Between squeezes, a caulking gun's rod must not slip back, until the user's thumb says so. This part holds it and lets it go.

Datum: the rod's axis and the inner face of the handle's back.

- The rod is 8 mm thick, at 30 HRC, and pushes back with up to 1,200 N. It must still move forward freely.
- The housing is 19 mm wide inside, with 2 mm radii in its back corners. The part may bear on the back above the rod.
- A spring round the rod, 12 mm across, pushes the part backward with 22 N.
- The back is 1.5 mm thick. Its window, 14 mm wide and 17 mm high, is centred 23.5 mm below the axis; the thumb works outside it.
- The rod's hook passes 52 mm below the axis.

Dry friction is 0.15 or more. Damp, dusty use; 200,000 a year.

The rod has to lock one way only, so I use a pierced plate that cocks about its upper edge. The spring keeps it cocked. Back pressure locks it harder, and forward motion eases it.

The heel bears 21 mm above the axis. With 4 mm of plate and an 8.3 mm hole, the bite points lie 4.6 mm apart, and the friction needed is 4.6 / (2 x 21) = 0.11. The nominal stress beside the hole is 1,200 x 21 / (10.1 x 4² / 6) = 940 MPa, so the part is C45, hardened to about 48 HRC. That also makes it harder than the rod, as biting needs.

The strip is 18.4 mm wide round the hole. Its heel is 15 mm wide, to fit between the housing's corner radii. The tab is 13 mm wide and cranked back by 18 mm, through the window, and it ends above the hook.

It is stamped and bent before hardening. The inside bend radii are 7.5 mm, nearly twice the thickness. The hole is shaved, and the plate is zinc plated mechanically, by tumbling: electroplating can charge steel this hard with hydrogen, and it could then crack under load.

The model, in FreeCAD:

```python
"""Release plate, drawn square to the rod.

x runs back and z up from the hole's centre, midway through the thickness.
On the gun the plate is cocked by 4 degrees, and this point lies 10.2 mm
ahead of the inner face of the handle's back.
"""

from math import cos, radians, sin
import FreeCAD as App
import Part
from FreeCAD import Vector

RUN_OUT = 15  # lets the trimming outline run on past the plate
HANDLE_T = 1.5
HANDLE_WIDTH = 22
HOUSING_CORNER = 3.5
SIDE_PLAY = 0.3
TRIGGER_WIDTH = HANDLE_WIDTH - 2 * (HANDLE_T + SIDE_PLAY)
PLATE_WIDTH, PLATE_CORNER = TRIGGER_WIDTH, 3
RELEASE_T = 4
RELEASE_BEND = 7.5
TAB_WIDTH = 13
TAB_LENGTH = 13.5
CRANK_ANGLE, CRANK_LENGTH = 63, 9
RELEASE_HOLE, FLAT_ABOVE, FLAT_BELOW = 8.3, 11.5, 12.5  # the hole is shaved
HEEL_ANGLE, HEEL_LENGTH = 70, 5
HEEL_WIDTH = HANDLE_WIDTH - 2 * HOUSING_CORNER  # bears close to both walls
BOSS_HALF, BOSS_TAPER = 5, 9
MID_R = RELEASE_BEND + RELEASE_T / 2
OUTER_R = RELEASE_BEND + RELEASE_T


def polar(length, angle):
    return Vector(length * cos(radians(angle)), 0, length * sin(radians(angle)))


def bend(radius, heading, turn):
    """Step from the start to the end of an arc that sets off at heading."""
    return polar(2 * radius * sin(radians(abs(turn) / 2)), heading + turn / 2)


HEEL = Vector(MID_R, 0, FLAT_ABOVE) + polar(RELEASE_BEND, 180 - HEEL_ANGLE) + polar(HEEL_LENGTH, 90 - HEEL_ANGLE)
TAB_END = (-FLAT_BELOW - 2 * MID_R * sin(radians(CRANK_ANGLE))
           - CRANK_LENGTH * cos(radians(CRANK_ANGLE)) - TAB_LENGTH)

# length or radius, heading, turn
path = [
    (FLAT_ABOVE + FLAT_BELOW, -90, 0),
    # down the front of the crank and tab
    (OUTER_R, -90, CRANK_ANGLE),
    (CRANK_LENGTH, CRANK_ANGLE - 90, 0),
    (RELEASE_BEND, CRANK_ANGLE - 90, -CRANK_ANGLE),
    (TAB_LENGTH, -90, 0),
    (RELEASE_T, 0, 0),
    # and up the back
    (TAB_LENGTH, 90, 0),
    (OUTER_R, 90, CRANK_ANGLE),
    (CRANK_LENGTH, 90 + CRANK_ANGLE, 0),
    (RELEASE_BEND, 90 + CRANK_ANGLE, -CRANK_ANGLE),
    (FLAT_ABOVE + FLAT_BELOW, 90, 0),
    # round the heel
    (RELEASE_BEND, 90, -HEEL_ANGLE),
    (HEEL_LENGTH, 90 - HEEL_ANGLE, 0),
    (RELEASE_T, 180 - HEEL_ANGLE, 0),
    (HEEL_LENGTH, 270 - HEEL_ANGLE, 0),
    (OUTER_R, 270 - HEEL_ANGLE, HEEL_ANGLE),
]
edges = []
start = Vector(-RELEASE_T / 2, -PLATE_WIDTH, FLAT_ABOVE)
for size, heading, turn in path:
    if turn:
        middle = start + bend(size, heading, turn / 2)
        end = start + bend(size, heading, turn)
        edges.append(Part.Arc(start, middle, end).toShape())
    else:
        end = start + polar(size, heading)
        edges.append(Part.LineSegment(start, end).toShape())
    start = end
plate = Part.Face(Part.Wire(edges)).extrude(Vector(0, 2 * PLATE_WIDTH, 0))

# wider round the hole
side = [(TAB_WIDTH / 2, TAB_END), (TAB_WIDTH / 2, -BOSS_TAPER), (PLATE_WIDTH / 2, -BOSS_HALF),
        (PLATE_WIDTH / 2, BOSS_HALF), (HEEL_WIDTH / 2, BOSS_TAPER), (HEEL_WIDTH / 2, HEEL.z + RUN_OUT)]
corners = [*side, *[(-y, z) for y, z in reversed(side)], side[0]]
outline = Part.Face(Part.makePolygon([Vector(-2 * RUN_OUT, y, z) for y, z in corners]))
outline = outline.extrude(Vector(4 * RUN_OUT, 0, 0))
outline = outline.makeFillet(
    PLATE_CORNER,
    [e for e in outline.Edges if abs(e.tangentAt(e.FirstParameter).x) > 0.9],
)
hole = Part.makeCylinder(RELEASE_HOLE / 2, 4 * RUN_OUT, Vector(-2 * RUN_OUT, 0, 0), Vector(1, 0, 0))

result = plate.common(outline.cut(hole))
Part.show(result)
```
